A small touch panel sits in a sheet-metal box on the outside of the robot's right upright. Design the piece that holds the box to the upright. Use the box's middle on the upright's face as datum: x outward, y to the rear, z up. The upright's face runs from y = -65 to 47 and has M4 threads at y = -56 and 38, z = ±30. The box is open at the back, 157 wide in y and 103 high inside, and 35 deep, and its rim stands 1.5 mm off the upright. It has one M3 clearance hole in each end wall, at x = 10, z = 0. The panel's electronics fill y = ±61, z = ±38 from x = 10.5 outward. Box and panel weigh about 0.6 kg, and users jab at the screen all day. The box must come off from outside for service. That's 200 pieces a year.

The box has to come off without reaching inside, so its back is a separate U that stays on the upright. Laser-cut 1.5 mm DC01 with two bends makes it: a flat plate, 156.5 mm long and 106 mm high, with a 16 mm tab at each end. The box pushes over the tabs, and one screw through each end wall holds it. The tabs measure 156.5 mm across, 0.5 mm less than the box measures inside. Bending holds about ±0.2 mm on each, so at 157 mm some boxes would jam, while now at least 0.1 mm stays free; the screws draw up the slack.

A thread cut in 1.5 mm sheet has only three turns, too few for screws that service people undo often. Each tab takes a press nut in a 4.2 mm hole, 10 mm out from the upright. That leaves the nut on flat metal, clear of the bend.

The four M4 heads stand less than 5 mm off the upright, well short of the electronics at 10.5 mm. The tabs stand past the upright's edges, the rear one by 31.25 mm, so jabs at the screen bend the plate there. Even 50 N on that tab gives only 50 x 31.25 / (106 x 1.5² / 6) = 39 MPa, far below yield.

The screws alone can't keep the box from rocking, though. Both lie on one line at z = 0. A 40 N jab 30 mm above that line turns the box with 1.2 N m, while two M3 screws at 1 kN each hold only about 0.75 N m by friction. A plate 99 mm high throughout would pass 2 mm inside the top and bottom rims; the rim would then swing 1.5 mm to the upright, and the screws work loose. So the plate is 106 mm high from y = -70 to 70, and the box's top and bottom rims rest on it. The tabs are 99 mm high, to go into the box. Zinc plating covers the steel.

CAD program (build123d, mm):

```python
"""Panel back."""

import math
from build123d import *

RIGHT = (1, 0, 0)
AFT = (0, 1, 0)
SIDES = (-1, 1)  # left, right
CUT = Mode.SUBTRACT
CLEARANCE = {2.5: 2.9, 3: 3.4, 4: 4.5, 5: 5.5, 6: 6.6, 8: 9}
SHEET, BEND_R = 1.5, 1.5
CLINCH = {3: (4.2, 6.3, 1.5), 6: (8.7, 11, 4)}  # press nuts: hole, across, high
PANEL_BOX = (35, 160, 106)
PANEL_BOX_SCREWS = [(y, z) for y in (-56, 38) for z in (-30, 30)]


def span(size, middle=0):
    return middle - size / 2, middle + size / 2


def at_x(x, points):
    return [(x, y, z) for y, z in points]


def facing(point, out, along=None):
    """A place whose z points out of a face."""
    return Plane(point, x_dir=along or (AFT if abs(Vector(out).X) > 0.9 else RIGHT), z_dir=out).location


def outline(points, mode=Mode.ADD):
    """A polygon of a sketch, whichever way round its corners are listed."""
    turn = sum(a[0] * b[1] - b[0] * a[1] for a, b in zip(points, [*points[1:], points[0]]))
    Polygon(*(points if turn > 0 else points[::-1]), align=None, mode=mode)


def corners(sketch, points):
    return [min(sketch.vertices(), key=lambda v: math.dist((v.X, v.Y), p)) for p in points]


def drilled(points, out, d, deep):
    with Locations(*[facing(p, out) for p in points]):
        Cylinder(d / 2, deep, align=(Align.CENTER, Align.CENTER, Align.MAX), mode=CUT)


def folded(plane, inside, thick, reach, radius=BEND_R):
    """A bent strip. Its inner face runs anticlockwise through the corners; it extends over reach along the plane's normal."""
    ways = [(Vector(b) - Vector(a)).normalized() for a, b in zip(inside, inside[1:])]
    normals = [Vector(w.Y, -w.X) for w in ways]
    pairs = zip([normals[0], *normals], [*normals, normals[-1]])
    outside = [tuple(Vector(p) + (a + b) * (thick / (1 + a.dot(b))))[:2] for p, (a, b) in zip(inside, pairs)]
    with BuildSketch(plane.offset(reach[0])) as strip:
        outline([*outside, *inside[::-1]])
        fillet(corners(strip, outside[1:-1]), radius + thick)
        fillet(corners(strip, inside[1:-1]), radius)
    extrude(strip.sketch, reach[1] - reach[0])


PANEL_TAB_SLACK, PANEL_REST = 0.25, 140  # between each tab and the box; length of the plate under the box's rims
PANEL_TAB_Y, PANEL_TAB_X = PANEL_BOX[1] / 2 - SHEET - PANEL_TAB_SLACK, 10

inner = PANEL_TAB_Y - SHEET
with BuildPart() as back:
    folded(Plane.XY, [(16, inner), (SHEET, inner), (SHEET, -inner), (16, -inner)], SHEET, span(PANEL_BOX[2] - 7))
    with Locations((SHEET / 2, 0, 0)):
        Box(SHEET, PANEL_REST, PANEL_BOX[2])  # the box's top and bottom rims rest on it
    drilled(at_x(SHEET, PANEL_BOX_SCREWS), RIGHT, CLEARANCE[4], SHEET)
    for s in SIDES:
        drilled([(PANEL_TAB_X, s * PANEL_TAB_Y, 0)], (0, s, 0), CLINCH[3][0], SHEET)

result = back.part
```
